Two steel plates, each 4.76 mm thick, sit side by side on a 20 mm axle and together form a chain wheel in a mower's leg. Links of 4 mm wire stand in the gap between them, which must be 5 mm wide; they come no nearer to the axle's centre than 54 mm. The part wanted here sets that gap and keeps the plates parallel while they are welded to the axle, and it stays in place afterwards, in grease. The chain's pull goes from the plates straight into the axle. The shop needs 1,200 a year.

Only the gap matters here, so this is a plain ring, 5 mm long. It carries no torque, and S235 is enough.

The bore is 20.2 mm, which slides over the 20 mm axle. The outside is 34 mm: wide enough to hold the plates square, and 37 mm short of the nearest link. A larger ring would only add weight.

It is turned in two set-ups, so that both faces are machined; any error in their distance or squareness would go straight into the chain's groove. Chamfers of 0.5 mm at both ends, inside and out, keep burrs from holding the plates off.

The model, in FreeCAD:

```python
"""Sprocket spacer."""

import FreeCAD as App
import Part
from FreeCAD import Vector

LINK_GROOVE = 5

d = 34
hole = 20.2
z0 = -LINK_GROOVE / 2

outer = Part.makeCylinder(d / 2, LINK_GROOVE, Vector(0, 0, z0))
bore = Part.makeCylinder(hole / 2, LINK_GROOVE, Vector(0, 0, z0))
ring = outer.cut(bore)

# Chamfers the round edges of both end faces.
round_edges = [e for e in ring.Edges if isinstance(e.Curve, Part.Circle)]
result = ring.makeChamfer(0.5, round_edges)

Part.show(result)
```
